- Two of these guide a hand-cranked carriage on a vertical bar, one at each edge. Dust is present and nobody will grease them.
- Datum: the bar's front face and vertical centreline.
- Bar: hard-anodised aluminium, 120 wide, 12 thick. The column behind it is only 80 wide.
- Carriage plate: 250 high, its back 4 mm in front of the datum face. It has 9 mm holes for M8 screws 78 mm from the centreline, at ±82 and ±110 from mid-height.
- A steel plate behind each part takes the screws' ends, 18 mm behind the datum face.
- Load on the pair: 220 N m tipping forward and 118 N m twisting about the vertical.
- Play: about 0.1 mm at each edge and 0.2 mm at each face.
- 120 a year.

Acetal slides dry on hard anodising, so the gib is a plain block of it, 52 x 250 x 22, with one slot that wraps the bar's edge.

The slot is 12.4 wide for the 12 mm bar and overlaps it by 17. The block starts 43 from the centreline and clears the column by 3. Tipping puts 110 N m on each gib: 110 / 0.167 m = 660 N on each half of its height, peaking at 0.62 MPa. Twisting adds 1,150 N over 250 x 17, or 0.27 MPa. Acetal carries that easily.

The lips are 3.8 in front and 5.8 behind. Both are thin, but steel backs each one. The carriage plate's larger holes let the gib shift sideways to set the 0.1 edge play.

Slot, outline and holes are milled in one set-up, which keeps the slot parallel to the seating face. The hole pattern is symmetrical, so one part serves both edges.

CAD program (FreeCAD, mm):

```python
"""Gib. Wraps one edge of the guide bar; x runs out from its open side, which is 43 from the bar's centreline.
y = 0 is mid-height, and z = 0 is the gib's back, 18 behind the bar's front face."""

import FreeCAD as App
import Part
from FreeCAD import Vector

COLUMN_X = 45
COLUMN = 80
GUIDE_X = COLUMN_X + COLUMN / 2
GUIDE_W = 120
GUIDE_T = 12
GIB_T = 22
GIB_Y = 43
GIB_EDGE_PLAY, GIB_FACE_PLAY = 0.1, 0.2  # the first is set in the screw holes; the carriage's load, tipping forward, takes up the second
CARRIAGE_X = GUIDE_X + GUIDE_T + 4
CARRIAGE_W = 190
CARRIAGE_H = 250
GIB_W, GIB_BOLT_Y, GIB_BOLTS = CARRIAGE_W / 2 - GIB_Y, 78, (-110, -82, 82, 110)

gib = Part.makeBox(GIB_W, CARRIAGE_H, GIB_T, Vector(0, -CARRIAGE_H / 2, 0))

slot = Part.makeBox(
    GUIDE_W / 2 + GIB_EDGE_PLAY - GIB_Y,
    CARRIAGE_H,
    GUIDE_T + 2 * GIB_FACE_PLAY,
    Vector(0, -CARRIAGE_H / 2, GUIDE_X - CARRIAGE_X + GIB_T - GIB_FACE_PLAY),
)
holes = [Part.makeCylinder(8.4 / 2, GIB_T, Vector(GIB_BOLT_Y - GIB_Y, y, 0)) for y in GIB_BOLTS]

result = gib.cut([slot] + holes)
Part.show(result)
```
